Beside a robot's elbow, the arm's cable bundle arrives, splits up and passes into the housing, all under a domed cover. This part carries the cover and whatever holds the cables.

Coordinates (x forward, z up) from the elbow axis, in mm.
- Housing pad: flat, x 78 to 130, z 144 to 256. M4 threads at 92, 200; 116, 200; 104, 180. Behind x 78 there is open space.
- Cover: its rim follows the taut outline round four circles (x, z, radius): 106, 164, 36; 98, 222, 42; 56, 222, 42; 52, 168, 36. M4 screws at 137.5, 164; 56, 259.5; 30, 145.5.
- To be placed: a rubber grommet for a 26 mm hole in 4 mm sheet; an air fitting with an M10 × 1 thread, open on both sides; a clip bracket with two M4 screws 14 apart.
- 2,000 a year.

The cover is wider than the pad, so I use a flat plate that hangs over the pad's rear edge and gives the cover's rim a full seat. It is cut by laser from S235 to the cover's outline, then tapped and painted.

It is 4 mm thick. The grommet needs that, and it gives an M4 thread nearly six turns, so the cover's three screws and the bracket's two go straight into the plate without nuts.

The overhang decides the layout. The grommet's hole is at 44, 180, so its edge ends at x 57, well behind the pad, and the cables pass into open space. The air fitting is at 52, 152 for the same reason: its rear end stays free. The bracket's threads are at x 68, z 161 and 175, between the grommet and the three plain 4.5 mm holes that fix the plate to the housing.

The part in CadQuery (millimetres):

```python
"""Harness plate, drawn lying flat: from the elbow axis, X is forward and Y is up (the z of the coordinates above). Z is the thickness, from the housing's pad at 0 to the cover's rim at 4."""

import math
import cadquery as cq

CLEAR = {3: 3.4, 4: 4.5, 5: 5.5, 6: 6.6, 8: 9, 10: 11, 12: 13.5, 16: 18}
DOME_PLATE_T = 4


def tangents(rounds):
    """For circles (a, b, radius), counter-clockwise: start, middle and end of the arc that a taut line leaves on each."""
    normals = [math.atan2(q[1] - p[1], q[0] - p[0]) - math.acos((p[2] - q[2]) / math.dist(p[:2], q[:2])) for p, q in zip(rounds, rounds[1:] + rounds[:1])]
    arcs = []
    for k, (a, b, r) in enumerate(rounds):
        swept = (normals[k] - normals[k - 1]) % math.tau
        arcs.append([(a + r * math.cos(t), b + r * math.sin(t)) for t in (normals[k - 1] + f * swept for f in (0, 0.5, 1))])
    return arcs


def outline(rounds):
    """That line as a closed wire."""
    first, *others = tangents(rounds)
    wire = cq.Workplane("XY").moveTo(*first[0]).threePointArc(*first[1:])
    for start, middle, end in others:
        wire = wire.lineTo(*start).threePointArc(middle, end)
    return wire.close()


BRACKET_HOLES = [(32, -7), (32, 7)]
DOME = [(106, 164, 36), (98, 222, 42), (56, 222, 42), (52, 168, 36)]
DOME_BOLTS = [(137.5, 164), (56, 259.5), (30, 145.5)]
DOME_PLATE_BOLTS = [(92, 200), (116, 200), (104, 180)]
DOME_BRACKET = (100, 168)  # the bracket's X points back and its Y down
GROMMET_AT, GROMMET_HOLE, AIR_OUT_AT = (44, 180), 26, (52, 152)

bracket_bolts = [(DOME_BRACKET[0] - x, DOME_BRACKET[1] - y) for x, y in BRACKET_HOLES]

result = (
    outline(DOME)
    .extrude(DOME_PLATE_T)
    .faces(">Z")
    .workplane(origin=(0, 0, 0))
    .pushPoints(DOME_PLATE_BOLTS)
    .hole(CLEAR[4])
    .pushPoints([GROMMET_AT])
    .hole(GROMMET_HOLE)
    # tapped holes, M4 and M10, at their full diameter
    .pushPoints(DOME_BOLTS + bracket_bolts)
    .hole(4)
    .pushPoints([AIR_OUT_AT])
    .hole(10)
)
```
